The left leg of a laboratory test portal is an open frame of two posts, and it needs a cover that also helps to keep the frame square. The posts' outer faces are flush, their centre lines lie 540 mm apart and the leg is 580 mm deep overall. It rises 1,640 mm from the top of a base plate to the top of the beam. The posts are anodised aluminium. Each has a central slot that takes M6 nuts at any height up to 1,560 mm, except between 1,355 and 1,445 mm, where the heads of the beam's screws lie in it. The cover must be earthed through its fixings. Forty are needed a year.

A flat steel sheet closes the leg and braces it in shear, which a plastic cover held in the slots would not. I cut it from 1.5 mm DC01 by laser, 580 x 1,640 mm, so it ends flush with the leg on every side; the corners are rounded to 2 mm.

Eight 6.6 mm holes for M6 lie on the posts' centre lines, 270 mm either side of the middle. They stand 90, 570, 1,050 and 1,510 mm above the base. The top pair stays 50 mm below the posts' ends, where the slot still holds a nut fully. Since the nuts slide, the heights need no matching holes in the posts.

The sheet is powder coated for the laboratory. Masked holes alone would not earth it, because the posts' anodising insulates the nuts as the coating does the screws. So at the lowest pair of holes the sheet's back is masked 30 mm across, and the posts' faces are scraped bare to match before the screws clamp the two together.

The part in CadQuery (millimetres):

```python
"""Left panel, drawn flat: x runs across the leg from its middle, y up from the top of the base plate, z outward."""

import cadquery as cq

CELL = 40
DEPTH = 580
BEAM_TOP = 1770
BASE_T = 40
BASE_Z = 90
BASE_TOP = BASE_Z + BASE_T
CHORD_Y = (DEPTH - CELL) / 2
PANEL_T, PANEL_ZS = 1.5, (220, 700, 1180, 1640)
CLEAR = {3: 3.4, 4: 4.5, 5: 5.5, 6: 6.6, 8: 9, 10: 11, 12: 13.5}
SIDES = (-1, 1)

PANEL_HOLES = [(s * CHORD_Y, z - BASE_TOP) for s in SIDES for z in PANEL_ZS]

panel = (
    cq.Workplane("XY")
    .box(DEPTH, BEAM_TOP - BASE_TOP, PANEL_T, centered=(True, False, False))
    .edges("|Z")
    .fillet(2)
)

result = (
    panel.faces(">Z")
    .workplane(origin=(0, 0, PANEL_T))
    .pushPoints(PANEL_HOLES)
    .hole(CLEAR[6])
)
```
